- Job: holds one end of a boat's electrics tray above the bilge, standing across the inside of the keel. Two a boat, 240 a year.
- Datum: the keel's inside floor, on the centreline.
- Keel: flat floor 50.7 mm to each side, then sides that widen 0.7 mm for each mm of height. The corner between them has a 17.5 mm radius. The part is bonded in; keel and sides are ASA.
- Tray: underside at 57.5 mm, held by two M4 screws 46 mm either side of the centre.
- A bar 8 mm wide and 10 mm high butts against its face at the floor.
- Load: up to 1 kg of the loaded tray at 3 g, 29 N down.
- Bilge water must pass from one side of it to the other.

The load is only 29 N, so the screws and the bond decide the thickness. A 5 mm insert hole in the top edge of a 10 mm plate keeps 2.5 mm of wall on each side. ABS sheet bonds well to ASA, and a router cuts the outline without a tool; the two 9 mm deep edge holes are drilled in a jig.

The foot stands on the floor and the flanks bear on the keel's sides from 10 to about 31 mm up. Between them a 10 mm high notch at each corner lets water through and also clears the keel's 17.5 mm radius, so that corner needs no fitting. Above the flanks the plate rises straight, 144 mm wide.

A window of 88 × 30 mm takes out about 26 g and leaves nearly 14 mm under the tray.

The part in CadQuery (millimetres):

```python
"""Rib. Stands in the keel with a limber hole at each bilge; drawn flat, with y up and the keel's inside floor at y = 36.5."""

import math
import cadquery as cq

WALL = 2.5
KEEL_Z = 34
KEEL_PLAN = (160, 285, 572, 612, 52)  # nose, straight from, straight to, tail, half width
KEEL_RUN = 0.7  # sides and stern, outward for each mm of height
PLATE_T = 10
BOND = 0.1
INSERT_D = 5
INSERT_DEPTH = 7.5
RIB_TOP = 94
RIB_HALF = 72
RIB_SCREW_Y = 46


def slant(run, wall):
    """How far a face with that run moves sideways when it is offset by wall."""
    return wall * math.hypot(1, run)


floor, run = KEEL_Z + WALL, KEEL_RUN
side = lambda z: KEEL_PLAN[4] + run * (z - KEEL_Z) - slant(run, WALL) - BOND
bilge, knee = floor + 10, floor + 10 + (RIB_HALF - side(floor + 10)) / run
half = [(side(floor) - 11, floor), (side(floor) - 7, bilge), (side(bilge), bilge), (RIB_HALF, knee), (RIB_HALF, RIB_TOP)]
rib = (
    cq.Workplane("XY")
    .polyline(half + [(-x, y) for x, y in half[::-1]])
    .close()
    .moveTo(0, (floor + RIB_TOP) / 2)
    .slot2D(RIB_HALF + 16, 30)
    .extrude(PLATE_T)
    .edges("|Z")
    .filter(lambda e: math.dist((abs(e.Center().x), e.Center().y), half[1]) < 0.01)
    .fillet(4)
)
inserts = (
    cq.Workplane("XZ", origin=(0, RIB_TOP, PLATE_T / 2))
    .pushPoints([(s * RIB_SCREW_Y, 0) for s in (-1, 1)])
    .circle(INSERT_D / 2)
    .extrude(INSERT_DEPTH + 1.5)
)

result = rib.cut(inserts)
```
